This part closes the middle of a polarizing microscope's rotating table and carries the slide over the light. Heights are measured down from the table's top, diameters about its axis.

- Aluminium table: recess 70 H7, ledge at 3.00 mm, mouth chamfered 0.5 mm. The ledge's opening is about 67 mm, not held to size; 3 mm is free below.
- Condenser nose: flat top 18 mm across at 0.5 mm, flank falling at 15° from horizontal to 50 mm diameter, then straight down. Keep 0.5 mm clear.
- Slides 25 to 27 mm wide and up to 76 mm long are pushed across the joint and mustn't catch or drop.
- 10 N anywhere on top; sag 0.02 mm at most.
- Lifts out by hand without jamming; under 50 g.
- No strain or glare in the polarized light.
- 5 to 40 °C; oil, water, ethanol.
- 1,500 a year.

The condenser leaves almost no height near the axis, yet a fingertip may press there. A 15° cone follows the nose's flank and thickens the wall outward from a 0.38 mm lip. The 21.5 mm aperture stays open, and a 25 mm slide still bears on both sides.

The 69.95 mm band centres in the recess. Its shoulder, 3 mm below the working face, rests on the ledge, so the slide lies flush. A bevel and a lead-in of 0.5 mm each shorten the band's straight wall to 2 mm. It then measures 69.98 mm across its corners and can't jam when tilted.

The 66 mm spigot stiffens the rim and gives the lathe a hold while the face and band are finished.

I turn it from 6061-T6 bar, since casting tools wouldn't pay at 1,500 a year. Aluminium expands with the table and keeps the mass to 33 g. Black anodising cuts glare; the band is skimmed bare afterwards for its fit.

The part in OpenSCAD (millimetres):

```openscad
// Stage plate, drawn upside down: it lies on its working face (z = 0), and z counts the depth below the table's top.

$fn = 360;

RECESS_D = 70;  // H7, with its mouth chamfered 0.5; the maker's own size and no standard
RECESS_H = 3;  // from the table's top to its ledge
PLAY = 0.05;  // on the diameter: enough for the band to tilt out without wedging
BAND_D = RECESS_D - PLAY;
BAND_H = RECESS_H;  // working face to shoulder: the face is flush with the table
THICKNESS = 5;
SPIGOT_D = 66;
APERTURE_D = 21.5;
CONE_D = 56;
CONE_ANGLE = 15;  // from the face
ROOT_R = 0.4;  // between spigot and shoulder
RIM_BREAK = 0.15;  // on the spigot
LEAD_IN = 0.5;  // along the band, at the edge that enters the recess
LEAD_IN_ANGLE = 30;  // from the axis
LEAD_IN_W = LEAD_IN * tan(LEAD_IN_ANGLE);
BEVEL = 0.5;  // round the working face, so that a slide rides up from the table
LIP_BREAK = 0.1;  // where the aperture meets the working face

CONE_H = (CONE_D - APERTURE_D) / 2 * tan(CONE_ANGLE);

// Half section: radius along x, height along y.
module section() {
    polygon(concat(
        [
            // working face and band
            [APERTURE_D / 2 + LIP_BREAK, 0],
            [BAND_D / 2 - BEVEL, 0],
            [BAND_D / 2, BEVEL],
            [BAND_D / 2, BAND_H - LEAD_IN],
            [BAND_D / 2 - LEAD_IN_W, BAND_H]
        ],
        // root fillet, from shoulder to spigot
        [for (a = [270:-10:180])
            [SPIGOT_D / 2 + ROOT_R + ROOT_R * cos(a), BAND_H + ROOT_R + ROOT_R * sin(a)]],
        [
            // spigot
            [SPIGOT_D / 2, THICKNESS - RIM_BREAK],
            [SPIGOT_D / 2 - RIM_BREAK, THICKNESS],
            // cone and aperture
            [CONE_D / 2, THICKNESS],
            [APERTURE_D / 2, THICKNESS - CONE_H],
            [APERTURE_D / 2, LIP_BREAK]
        ]
    ));
}

rotate_extrude() section();
```
